- Mixes propane with air and burns it in a ring under a pot 200 to 450 mm across, outdoors.
- Datum: centre of the flame ring at the burner's mid height; x right, y to the rear.
- Gas: a 1.4 mm jet at 37 mbar, 7.7 kW. It sits 4 mm beyond the end of a valve nose, M10 × 1 and 10 mm long, jammed by a nut 12 across flats. Valve and knob add 50 mm outward. They must stay outside the pot's edge, with the nose's wall no more than 370 from centre.
- Hung by two M6 bolts at (0, 106) and (45.1, -174.3), under flat feet whose undersides are at z = 3.5.
- Pot base at z = 76; floor at z = -128. A stand skirt of radius 163 ends at z = 29 and must be passed underneath.
- Primary air is set by a sliding sleeve of 39 mm bore, 52.5 long, with an opening 21 long round 130 degrees of its underside.
- Yearly need: 20,000.

One hollow iron casting leaves no long joint to leak under the flame, only two threaded plugs. It is sand cast round a shell core, parted on the tube's axis, with walls of about 4 mm.

The head is 165 mm across, with an 88 mm opening for air to the inner flames. Nineteen raked ribs carry seven 2.7 mm ports each, 761 mm² in all. The rake spaces the ports nearly 6 mm apart, where a radial row would allow 3.8.

A 22 mm throat has half the port area. The tube then widens gently over 173 mm to mix the gas and recover pressure. The 39 mm air chamber has two windows below, and four flush ribs carry the sleeve when it slides off them. The end wall stands 307.5 mm from centre, 10 mm thick for the valve thread, and is spot-faced for the nut.

Two 7 mm lugs take the bolts. The core is also held through two holes behind the head, tapped M16 × 1.5 for plugs.

CAD program (FreeCAD, mm):

```python
"""Burner."""

import FreeCAD as App
import Part
from FreeCAD import Vector
from math import atan2, cos, degrees, radians, sin, tan

DRAFT = 2
M6_CLEAR = 6.6
LUG = 7
REAR_ANGLE = 90
REAR_BOLT_R = 106
FRONT_ANGLE = -75.5
FRONT_BOLT_R = 180
HEAD_R, HEAD_IN_R, HEAD_HALF, HEAD_LEAN = 82.5, 44, 18, 0.8
RIBS, RIB_WIDTH, RIB_HEIGHT, PORTS, PORT_D = 19, 7.5, 6, 7, 2.7
RIB_PATH = [(51.5, 9), (63.5, -3.5), (74.5, -15.5)]  # radius and angle of the first, middle and last port
TUBE_END, CHAMBER_Y, NECK_Y, TUBE_ROOT_Y = -307.5, -250, -241, -76
CHAMBER_R, NECK_R, TUBE_ROOT_R = 19.5, 15.5, 17.5
SHOULDER_ROWS = [(-125, 16, 16, 15), (TUBE_ROOT_Y, 18.5, 17.8, 9)]  # y, half width, half height, corner
GUIDES, GUIDE_Y, GUIDE_WIDTH, GUIDE_FLARE = 4, -214, 5.5, 6
VALVE_SEAT_R = 8  # the middle of the tube's drafted end is spot-faced
SLEEVE_LEAD = 2.5  # the tube's end tapers, and opens the sleeve as it is pushed on
SIDE_LUG_X, SIDE_LUG_Y, SIDE_LUG_WIDTH, SIDE_LUG_FLARE = 60.5, -172.5, 33, 25
TAIL_LUG_Y, TAIL_LUG_LENGTH, TAIL_LUG_WIDTH = 117, 54, 44
WALL, END_WALL, THROAT_D, MOUTH_D, PORT_FLOOR = 4, 10, 22, 27, 10
WINDOW_Y, WINDOW_LENGTH, WINDOW_TOP, WINDOW_BRIDGE = -282, 27, 5, 7  # two air windows run down from the sides to a bridge below
PLUG_ANGLES, PLUG_R = (60, 120), 86.5  # two core prints pass through the back of the head, on the parting line
PLUG_D = 16
PLUG_HEIGHT = 8
NOSE_D = 10

X, Y, Z = Vector(1, 0, 0), Vector(0, 1, 0), Vector(0, 0, 1)


def polar(radius, angle):
    return radius * cos(radians(angle)), radius * sin(radians(angle))


def turn(axis, angle):
    return App.Placement(Vector(), App.Rotation(axis, angle))


LUG_HOLES = [polar(FRONT_BOLT_R, FRONT_ANGLE), polar(REAR_BOLT_R, REAR_ANGLE)]
PLUG_SEATS = [turn(Z, angle) * App.Placement(Vector(PLUG_R, 0, 0), App.Rotation(Y, 90)) for angle in PLUG_ANGLES]
RIB_SEATS = [turn(Z, k * 360 / RIBS) for k in range(RIBS)]


def placed(part, place):
    part = part.copy()
    part.Placement = place * part.Placement
    return part


def copies(part, places):
    return Part.makeCompound([placed(part, place) for place in places])


def outline(corners):
    """A closed wire through corners (x, y) or, where they are rounded, (x, y, radius)."""
    points = [Vector(x, y, 0) for x, y, *_ in corners]
    bends = []
    for k, (_, _, *rounding) in enumerate(corners):
        corner = points[k]
        if not rounding:
            bends.append([corner])
            continue
        radius = rounding[0]
        back = (points[k - 1] - corner).normalize()
        ahead = (points[(k + 1) % len(points)] - corner).normalize()
        half = back.getAngle(ahead) / 2
        reach = radius / tan(half)
        middle = corner + (back + ahead).normalize() * (radius / sin(half) - radius)
        bends.append([corner + back * reach, middle, corner + ahead * reach])

    edges = []
    for k, bend in enumerate(bends):
        edges.append(Part.makeLine(bends[k - 1][-1], bend[0]))
        if len(bend) == 3:
            edges.append(Part.Arc(*bend).toShape())
    return Part.Wire(edges)


def upright(shape):
    """Stands a flat shape up, from the XY plane to the XZ plane."""
    return shape.rotated(Vector(), X, 90)


def joined(body, other, radius):
    """Both parts in one, with a fillet along the edges where they meet."""
    whole = body.fuse(other).removeSplitter()

    def on_both(edge):
        middle = Part.Vertex(edge.valueAt((edge.FirstParameter + edge.LastParameter) / 2))
        return all(part.distToShape(middle)[0] < 0.01 for part in (body, other))

    return whole.makeFillet(radius, [edge for edge in whole.Edges if on_both(edge)])


def drafted(points, length, width, corner, up, down, draft):
    """Rounded plates that narrow up and down from the parting line."""

    def plan(inset, z):
        x, y, r = length / 2 - inset, width / 2 - inset, corner - inset
        return outline([(-x, -y, r), (x, -y, r), (x, y, r), (-x, y, r)]).translated(Vector(0, 0, z))

    halves = [Part.makeLoft([plan(0, 0), plan(abs(z) * tan(radians(draft)), z)], True, True) for z in (up, -down)]
    plates = [half.translated(Vector(x, y, 0)) for half in halves for x, y in points]
    return plates[0].fuse(plates[1:])


def rib_line():
    return Part.Arc(*[Vector(*polar(*port), 0) for port in RIB_PATH]).toShape()


def ports():
    """The ports of the first rib."""
    return rib_line().discretize(PORTS)


def port_rib():
    """A drafted rib along the ports: its section swings along the arc and around both ends."""
    line, half = rib_line(), RIB_WIDTH / 2
    bend, top = line.Curve.Radius, half - RIB_HEIGHT * tan(radians(5))
    section = outline([(-half, 0), (half, 0), (top, RIB_HEIGHT, 0.6), (-top, RIB_HEIGHT, 0.6)])
    half_section = outline([(0, 0), (half, 0), (top, RIB_HEIGHT, 0.6), (0, RIB_HEIGHT)])
    start, end = line.FirstParameter, line.LastParameter

    def across(t, wire):
        p, d = line.valueAt(t), line.tangentAt(t)
        place = App.Placement(Vector(p.x, p.y, HEAD_HALF), App.Rotation(X, Vector(-d.y, d.x, 0)))
        return placed(upright(Part.Face(wire)), place)

    middle = across(start, section).revolve(line.Curve.Center, -Z, degrees(line.Length / bend))
    first = across(start, half_section).revolve(line.valueAt(start), Z, 180)
    last = across(end, half_section).revolve(line.valueAt(end), -Z, 180)
    return middle.fuse([first, last]).removeSplitter()


def head(wall=0):
    """The ring head, widest at the parting line; or, with a wall, its chamber."""
    inner, outer, half = HEAD_IN_R + wall, HEAD_R - wall, HEAD_HALF - wall
    lean = HEAD_LEAN * half / HEAD_HALF
    corner = 2 if wall else 1
    section = outline([(inner, 0), (inner + lean, -half, corner), (outer - lean, -half, corner), (outer, 0),
                       (outer - lean, half, corner), (inner + lean, half, corner)])
    ring = upright(Part.Face(section)).revolve(Vector(), Z, 360)
    return ring.rotated(Vector(), Z, -90)  # the seam lies where the tube joins


def side_lug():
    """A plate that flares into the tube."""
    plate = drafted([(SIDE_LUG_X / 2, SIDE_LUG_Y)], SIDE_LUG_X, SIDE_LUG_WIDTH, 4, NECK_R, NECK_R, 3)

    # the arc leaves the flat of the lug at a tangent
    start, end = Vector(SIDE_LUG_FLARE, 0, LUG / 2), Vector(NECK_R - 6, 0, NECK_R - 3)
    run, rise = start.x - end.x, end.z - start.z
    radius, angle = (run**2 + rise**2) / (2 * rise), atan2(rise, run)
    middle = start + Vector(-radius * sin(angle), 0, radius * (1 - cos(angle)))
    sides = Part.makePolygon([end, Vector(NECK_R - 6, 0, 0), Vector(SIDE_LUG_X + 1, 0, 0),
                              Vector(SIDE_LUG_X + 1, 0, LUG / 2), start])
    profile = Part.Wire([Part.Arc(start, middle, end).toShape()] + sides.Edges)
    flare = Part.Face(profile).extrude(Vector(0, TUBE_END, 0))
    flare = flare.fuse(flare.mirror(Vector(), Z)).removeSplitter()
    return plate.common(flare)


def guide_plan(grow):
    half, wide = GUIDE_WIDTH / 2 + grow, GUIDE_WIDTH / 2 + GUIDE_FLARE + 0.5 + grow
    low, step, end = CHAMBER_Y - 1 - grow, CHAMBER_Y + 1 + grow, GUIDE_Y + grow
    flare, tip = GUIDE_FLARE - grow, 1.5 + grow
    return outline([(-wide, low), (wide, low), (wide, step), (half, step, flare), (half, end, tip),
                    (-half, end, tip), (-half, step, flare), (-wide, step)])


def guide():
    """The upper one of the ribs on which the sleeve slides; it flares into the air chamber."""
    depth = 2 * WALL
    root = guide_plan(depth * tan(radians(8))).translated(Vector(0, 0, -depth))
    return Part.makeLoft([guide_plan(0), root], True, True).translated(Vector(0, 0, CHAMBER_R + 0.5))


def shoulder(half, high, corner):
    return outline([(half + 0.2, 0), (half, high, corner), (-half, high, corner), (-half - 0.2, 0),
                    (-half, -high, corner), (half, -high, corner)])


def burner_outside():
    # air chamber and mixing tube
    profile = outline([(0, TUBE_END), (-VALVE_SEAT_R, TUBE_END), (1 - CHAMBER_R, TUBE_END + 0.4), (-CHAMBER_R - 1, TUBE_END + 2 * SLEEVE_LEAD),
                       (-CHAMBER_R - 1, CHAMBER_Y - 2), (-NECK_R, NECK_Y), (-TUBE_ROOT_R, TUBE_ROOT_Y), (0, TUBE_ROOT_Y)])
    burner = Part.Face(profile).revolve(Vector(), Y, 360)
    burner = burner.fuse(copies(guide(), [turn(Y, k * 360 / GUIDES) for k in range(GUIDES)]))
    burner = burner.common(Part.makeCylinder(CHAMBER_R, -2 * TUBE_END, Vector(0, 2 * TUBE_END, 0), Y))  # chamber and ribs are flush
    burner = joined(burner, side_lug(), 3)

    # the tube grows square-shouldered toward the head
    sections = [upright(shoulder(half, high, corner)).translated(Vector(0, y, 0)) for y, half, high, corner in SHOULDER_ROWS]
    burner = burner.fuse(Part.makeLoft(sections, True, True)).fuse(head()).removeSplitter()

    # tail lug
    tail_lug = drafted([(0, TAIL_LUG_Y - TAIL_LUG_LENGTH / 2)], TAIL_LUG_WIDTH, TAIL_LUG_LENGTH, 4, LUG / 2, LUG / 2, 3)
    burner = joined(burner, tail_lug, 3)

    boss = PLUG_D / 2 + WALL
    boss_profile = outline([(0, 0), (PLUG_D / 2, 0), (boss, -0.5), (boss + 1, -PLUG_HEIGHT), (0, -PLUG_HEIGHT)])
    plug_boss = upright(Part.Face(boss_profile)).revolve(Vector(), Z, 360)
    burner = joined(burner, copies(plug_boss, PLUG_SEATS), 2)
    return burner.fuse(copies(port_rib(), RIB_SEATS)).removeSplitter()


def burner_inside(reach):
    # Air chamber, throat, mixing tube and ring chamber, with windows that reach so far to each side
    floor, chamber, mouth = TUBE_END + END_WALL, CHAMBER_R - WALL, TUBE_ROOT_Y + 6
    window_x = (reach + WINDOW_BRIDGE / 2) / 2
    windows = drafted([(-window_x, WINDOW_Y), (window_x, WINDOW_Y)], reach - WINDOW_BRIDGE / 2, WINDOW_LENGTH, 3,
                      WINDOW_TOP, CHAMBER_R + 1, DRAFT)
    bore = outline([(0, floor), (chamber, floor + 1), (chamber, CHAMBER_Y - 3, 10), (THROAT_D / 2, NECK_Y - 2, 10),
                    (MOUTH_D / 2, mouth), (0, mouth)])
    return Part.Face(bore).revolve(Vector(), Y, 360).fuse(windows).fuse(head(WALL))


rib_ports = Part.makeCompound(
    [Part.makeCylinder(PORT_D / 2, HEAD_HALF, Vector(p.x, p.y, PORT_FLOOR)) for p in ports()]
)
lug_holes = Part.makeCompound([Part.makeCylinder(M6_CLEAR / 2, 2 * LUG, Vector(x, y, -LUG)) for x, y in LUG_HOLES])
plug_hole = Part.makeCylinder(PLUG_D / 2, 3 * PLUG_HEIGHT, Vector(0, 0, -1.5 * PLUG_HEIGHT))
nose_hole = Part.makeCylinder(NOSE_D / 2, 3 * END_WALL, Vector(0, TUBE_END - 1.5 * END_WALL, 0), Y)

result = (
    burner_outside()
    .cut(burner_inside(CHAMBER_R + 5))
    .cut(copies(rib_ports, RIB_SEATS))
    .cut(lug_holes)
    .cut(copies(plug_hole, PLUG_SEATS))
    .cut(nose_hole)
)
Part.show(result)
```
